Inside the steel hull of a tracked robot, a tray of electronics rests on four rubber mounts. Each mount needs a bracket on the hull's side wall.

- Wall: vertical, 6 mm mild steel, welded construction, painted afterwards.
- Mount: 20 mm diameter, standing on a horizontal face, its axis 44 mm from the wall. Its M6 stud points down and is 8 mm long.
- The mount must go in from above, with no loose nut to hold underneath.
- Load: a quarter of a 3 kg tray; with shocks of 10 g, 75 N down at the mount's axis.
- Dry, but condensation is possible.
- 160 a year.

The bracket joins a mild steel wall and gets painted with it, so it is S235, laser-cut and welded on edge-first. A flat tab is enough; a folded bracket would add a bend and gain nothing at this load.

The plate is 6 mm thick because it also has to be the nut: the M6 thread runs through it and the 8 mm stud fills its full depth. The tab is 40 mm wide at the wall and tapers to 30 at the tip. Bending at the weld is 75 N × 44 mm over 40 × 6² / 6, which is 14 MPa.

The tip ends 14 mm past the hole, so the 20 mm mount has metal under all of its base with 4 mm to spare. The two free corners are rounded to 8 mm.

The model, in build123d:

```python
"""Tray tab. The origin is on the mount's axis, in the tab's top face; the wall's inner face is at y = 44.

HULL_Y (the wall's outer face) and TRAY_Y (the mount's axis) are measured from the robot's middle.
"""

from functools import cache
from math import radians, sin, tan
from build123d import *

CUT = Mode.SUBTRACT
PLATE_T = 6
HULL_Y = 225
HULL_IN = HULL_Y - PLATE_T
TRAY_Y = 175


def face_of(edges, plane=Plane.XY):
    face = Face(Wire(edges))
    return plane * (face if face.normal_at().Z > 0 else -face)


def outline(corners, plane=Plane.XY):
    """A sketch through (u, v) or (u, v, corner radius)."""
    ends = []
    for before, (u, v, *r), after in zip([corners[-1], *corners], corners, [*corners[1:], corners[0]]):
        p = Vector(u, v)
        a, b = (Vector(*before[:2]) - p).normalized(), (Vector(*after[:2]) - p).normalized()
        half = radians(a.get_angle(b)) / 2
        ends.append((p + a * (r[0] / tan(half)), p + (a + b).normalized() * (r[0] / sin(half) - r[0]), p + b * (r[0] / tan(half))) if r else (p,))
    edges = []
    for this, following in zip(ends, [*ends[1:], ends[0]]):
        edges += [Edge.make_three_point_arc(*this)] if len(this) == 3 else []
        edges += [Edge.make_line(this[-1], following[0])] if (this[-1] - following[0]).length > 1e-6 else []
    return face_of(edges, plane)


def drilled(d, depth, *places):
    """Holes that go down from each place."""
    with Locations(*places):
        Cylinder(d / 2, depth, align=(Align.CENTER, Align.CENTER, Align.MAX), mode=CUT)


@cache
def make_tray_tab():
    with BuildPart() as part:
        extrude(outline([(-15, -14, 8), (15, -14, 8), (20, HULL_IN - TRAY_Y), (-20, HULL_IN - TRAY_Y)]), -PLATE_T)
        drilled(6, PLATE_T, Pos())
    return part.part


result = make_tray_tab()
```
